The spatter guard on the front of a welding carriage has a recess: a tongue of the guard sheet is folded back by 28 degrees, which leaves both sides open. This part closes the right-hand side, seen from the torch. Measure along the notch's edge, upward from the fold.
- The guard is 1.2 mm sheet. The notch's edge is straight and leans outward by 10.5 degrees. The folded tongue's edge runs inside it, by 1.4 mm at the foot and 0.5 mm at the top.
- Two 2 mm rivets through the guard, 7.5 mm outside the edge, at 4 and 31 mm.
- From 44 mm up, the chassis deck lies close behind the guard. Its top is at 52 mm.
- The deck is notched 30 mm deep behind the recess. At the top, the notch's side stands 2 mm outside the guard's edge.
- Below the deck's notch, from 44 mm down, the drive bay's front wall is left as cast. At 44 mm it stands 27.3 mm behind the guard, and slightly further back lower down.
- No straight path for spatter between this part and the tongue.
- Exposed to spatter and radiant heat; no other load.
- 400 a year.

This is a light shield, so I use 1.2 mm brass, which spatter hardly sticks to. One blank is laser-cut and folded once, by 90 degrees; no tool has to be made.

The flange lies flat behind the guard and takes both rivets. It is 12 mm wide and ends at 39 mm, below the deck. The wall carries on alone to 51.5 mm, inside the deck's notch and just under its top.

The wall's outer face lines up with the notch's edge. Its depth follows the tongue: 8 mm at the foot, growing evenly to 28 mm at the top. At every height it reaches at least 1 mm past the sloping tongue, and it still stays 2 mm short of the notch's back.

That alone doesn't close the corner: between the wall and the tongue's edge the sheets leave a slit, 1.4 mm wide at the foot and 0.5 mm at the top, and spatter could fly straight through it along the wall. So once this part is riveted on, the whole slit is filled from behind with a bead of silicone rated for 300 °C, 4 mm wide, so that it also grips the tongue's back. It is smoothed down until it stands no further back than the wall's edge, and so stays clear of the casting. The silicone must be a neutral-curing one, as the acetic kind attacks brass.

The back edge runs straight from the foot to the top, and reaches 28 mm only at 51.5 mm, because of the drive bay's cast wall. If it reached 28 mm at 46 mm already, the wall would be 27.1 mm deep at 44 mm, only 0.2 mm short of the casting, which can easily be out by more. With the straight edge it is 25.1 mm deep there, which leaves 2.2 mm.

The model, in FreeCAD:

```python
"""Near cheek."""

import FreeCAD as App
import Part
from FreeCAD import Vector

BRASS_T = 1.2
CHEEK_RIVETS, CHEEK_EDGE = (4, 31), 7.5
CHEEK_FLANGE = (-1, 39)


def make_far_cheek():
    """The flange, riveted behind the guard, and the side wall of the recess, which silicone seals to the tongue; y runs up the notch's edge."""
    low, high = CHEEK_FLANGE
    bend = 2 * BRASS_T  # outer radius; the inner radius is one thickness

    flange = Part.makeBox(12 - bend, high - low, BRASS_T, Vector(bend, low, 0))
    corners = [e for e in flange.Edges
               if abs(e.CenterOfMass.x - 12) < 0.01 and abs(e.CenterOfMass.z - BRASS_T / 2) < 0.01]
    flange = flange.makeFillet(2, corners)
    for s in CHEEK_RIVETS:
        flange = flange.cut(Part.makeCylinder(1.05, BRASS_T + 2, Vector(CHEEK_EDGE, s, -1)))

    section = Part.Face(Part.makePolygon([
        Vector(bend, low, 0),
        Vector(bend, high, 0),
        Vector(bend, high, BRASS_T),
        Vector(bend, low, BRASS_T),
        Vector(bend, low, 0),
    ]))
    corner = section.revolve(Vector(bend, 0, bend), Vector(0, 1, 0), 90)

    wall = Part.Face(Part.makePolygon([
        Vector(0, low, bend),
        Vector(0, 51.5, bend),
        Vector(0, 51.5, 28),
        Vector(0, low, 8),  # the back edge runs straight, clear of the bay's cast wall
        Vector(0, low, bend),
    ])).extrude(Vector(BRASS_T, 0, 0))

    return flange.multiFuse([corner, wall]).removeSplitter()


cheek = make_far_cheek().mirror(Vector(0, 0, 0), Vector(1, 0, 0))

result = cheek
Part.show(result)
```
